Inside a 24 V wheel motor, a 5 V sensor board lies against the ends of the windings, and something must keep the two apart. Measured from the axle's centre, the coil ends cover radii of 31 to 45 mm, while the arc-shaped board covers 23.5 to 48.5 mm over 136°; its sensor legs pass at radius 46 mm, and its lead is soldered at 25.4 mm. Between the coils and the turning cover there are 5 mm, of which board and solder take 2.4 mm. The windings may reach 130 °C, nothing here moves, and 1,000 are needed a year.

The separator has to cover the copper but leave both rows of solder joints free. An arc from radius 30 to 44 mm covers all but the coils' outermost corners, which its thickness still holds off the board. It stops nearly 2 mm short of the sensor legs and well outside the lead's joints. It spans 136°, like the board.

I take 1 mm glass-epoxy laminate of a 155 °C grade, which leaves 25 °C above the windings' limit. At 24 V far less would insulate, but the thickness also keeps uneven coil ends from pressing through to the board, and it gives a flat bed to bond to. With board and solder at 2.4 mm, 1.6 mm remains to the turning cover.

PET does not stand the heat at this thickness. Its common rating of about 130 °C is for stretched film, which is sold only up to about 0.5 mm; solid 1 mm sheet begins to soften near 75 °C, some 55 °C short of the windings' limit, and the coil ends could then press into it. The laminate's flat outline is routed, which needs no die for 1,000 small pieces.

The model, in build123d:

```python
"""Hall insulator."""

from build123d import *

HALL_ANGLE = 136
INSULATOR_R, INSULATOR_T = (30, 44), 1  # glass-epoxy laminate of a 155 °C grade


def window(u0, u1, v0, v1, radius=0, mode=Mode.ADD):
    """A rectangle between its edges."""
    with Locations(((u0 + u1) / 2, (v0 + v1) / 2)):
        if radius:
            RectangleRounded(abs(u1 - u0), abs(v1 - v0), radius, mode=mode)
        else:
            Rectangle(abs(u1 - u0), abs(v1 - v0), mode=mode)


def sector(radii, thickness):
    with BuildPart() as plate:
        with BuildSketch(Plane.XZ.rotated((0, 0, 90 - HALL_ANGLE / 2))):
            window(*radii, 0, thickness)
        revolve(axis=Axis.Z, revolution_arc=HALL_ANGLE)
    return plate.part


with BuildPart() as sheet:
    add(sector(INSULATOR_R, INSULATOR_T))

result = sheet.part
```
